Inside a mobile robot's base, this upright wall joins the floor plate to the top frame on each side, 144 mm off the middle line. With x from mid-length and z from the ground, the floor plate's top is at z 106 and the top frame's underside at z 372; both can be cut to suit. Cross walls meet it at x -138 and 97. A stop block bolts to its outer face with two M6 screws at x 216 and 234, z 175.4, and takes 700 N upward, 40 mm outboard.

A 64 mm gearbox passes below at x 0, z 75 and moves 9 mm up and down; the floor is open there over x ±55. A castor pad swings up to z 117 beyond x 200. A scanner needs z 195 to 262 open forward of x 130. Cables pass between the cross walls, above a tray at z 152. We need 100 a year.

The wall must tie two plates together, carry a stop block far forward and stay out of three moving or looking neighbours. All of that lies in one plane, so I laser-cut it from 4 mm S235 and weld it in.

Tabs 30 mm long at x ±160 enter slots in both plates and set its position without a fixture. A 110 mm wide arch up to z 128 clears the gearbox. A toe runs forward to x 245 for the stop block, and its underside is raised to z 120 over the castor pad. Above the toe, a notch from z 192 to 265 leaves the scanner's view free.

The load acts 42 mm from the plate's middle and twists the toe by 700 × 42 = 29 N m. At its shallowest, 72 × 4 mm, that gives about 77 N/mm² in shear, roughly half of yield. The window between the cross walls, 175 × 170 mm with 20 mm corners, passes the cables.

The model, in build123d:

```python
"""Side frame, drawn lying flat: x runs as in the brief, y is the height above the ground, and z is the thickness."""

import math
from build123d import *

CLEAR = {3: 3.4, 4: 4.5, 5: 5.5, 6: 6.6, 8: 9}  # clearance holes, ISO 273
DECK_Z = 380
SLOT_Z = 197
SLOT_H = 63
DECK_T = 3
FLOOR_Z = 100
FLOOR_T = 6
TOP_T = 5
WEB_T = 4
WEB_L = 370
BULKHEAD_X = (-138, 97)
TAB_L = 30
WEB_TABS = (-160, 160)
FLOOR_TOP, TOP_Z = FLOOR_Z + FLOOR_T, DECK_Z - DECK_T - TOP_T
FRONT_CASTOR = (245, 152)
CASTOR_PAD = (81, 71)
CASTOR_PAD_PLAY = (5, 3)
TRAY_T = 6
TRAY_LIFT = 40
TRAY_TOP = FLOOR_TOP + TRAY_LIFT + TRAY_T
ARM_W = 32
ARM_RING = 46
ARM_SWING = 4
PIVOT_X, PIVOT_Z = 132, 70  # the arm that carries the gearbox and the castor pad rocks about this line
NOSE_TOP = FLOOR_TOP + 10 + ARM_W
BUFFER_X, BUFFER_D, BUFFER_H = (-92, 225), 20, 10
SEAT_W, SEAT_H, SEAT_PITCH = 34, 20, 18
Z = Vector(0, 0, 1)
SIDES = (-1, 1)


def sin(a):
    return math.sin(math.radians(a))


def cos(a):
    return math.cos(math.radians(a))


def spans(*boxes, r=0):
    """The union of rectangles (x0, x1, y0, y1), with rounded corners."""
    with BuildSketch() as area:
        for x0, x1, y0, y1 in boxes:
            with Locations(((x0 + x1) / 2, (y0 + y1) / 2)):
                Rectangle(abs(x1 - x0), abs(y1 - y0))
        if r:
            fillet(area.vertices(), r)
    return area.sketch


def holes(points, d):
    with BuildSketch() as circles:
        with Locations(*points):
            Circle(d / 2)
    return circles.sketch


def plate(sketch, t):
    with BuildPart() as part:
        extrude(sketch, amount=t, dir=Z)
    return part.part


PAD_WAY_X = [FRONT_CASTOR[0] + s * (CASTOR_PAD[0] / 2 + CASTOR_PAD_PLAY[0]) for s in SIDES]
TAIL_FALL, NOSE_RISE = ((abs(x - PIVOT_X) + BUFFER_D / 2) * sin(ARM_SWING) for x in BUFFER_X)  # the arm meets a buffer at each end of its swing
SEAT_Z = round(PIVOT_Z + (NOSE_TOP - PIVOT_Z + NOSE_RISE) / cos(ARM_SWING) + BUFFER_H, 1)
SEAT_SCREWS = [(BUFFER_X[1] + s * SEAT_PITCH / 2, SEAT_Z + SEAT_H / 2) for s in SIDES]


def web(length, tabs):
    """An upright plate between floor and top frame, with tabs into both."""
    return spans((-length / 2, length / 2, FLOOR_TOP, TOP_Z), *[(x - TAB_L / 2, x + TAB_L / 2, FLOOR_Z + 1, TOP_Z + TOP_T - 1) for x in tabs])


with BuildSketch() as side:
    add(web(WEB_L, WEB_TABS))
    add(spans((0, BUFFER_X[1] + SEAT_W / 2 + 3, FLOOR_TOP, SLOT_Z - 5)))  # its toe carries the buffer's seat
    add(spans((PAD_WAY_X[0] - 4, WEB_L, 0, FLOOR_TOP + 14), r=6), mode=Mode.SUBTRACT)  # and clears the castor's pad
    add(spans((-ARM_RING - 9, ARM_RING + 9, 0, FLOOR_TOP + 22), (BULKHEAD_X[1] + 27, WEB_L, SLOT_Z - 5, SLOT_Z + SLOT_H + 5), r=10), mode=Mode.SUBTRACT)
    add(spans((BULKHEAD_X[0] + 30, BULKHEAD_X[1] - 30, TRAY_TOP + 15, TOP_Z - 35), r=20), mode=Mode.SUBTRACT)
    add(holes(SEAT_SCREWS, CLEAR[6]), mode=Mode.SUBTRACT)

result = plate(side.sketch, WEB_T)
```
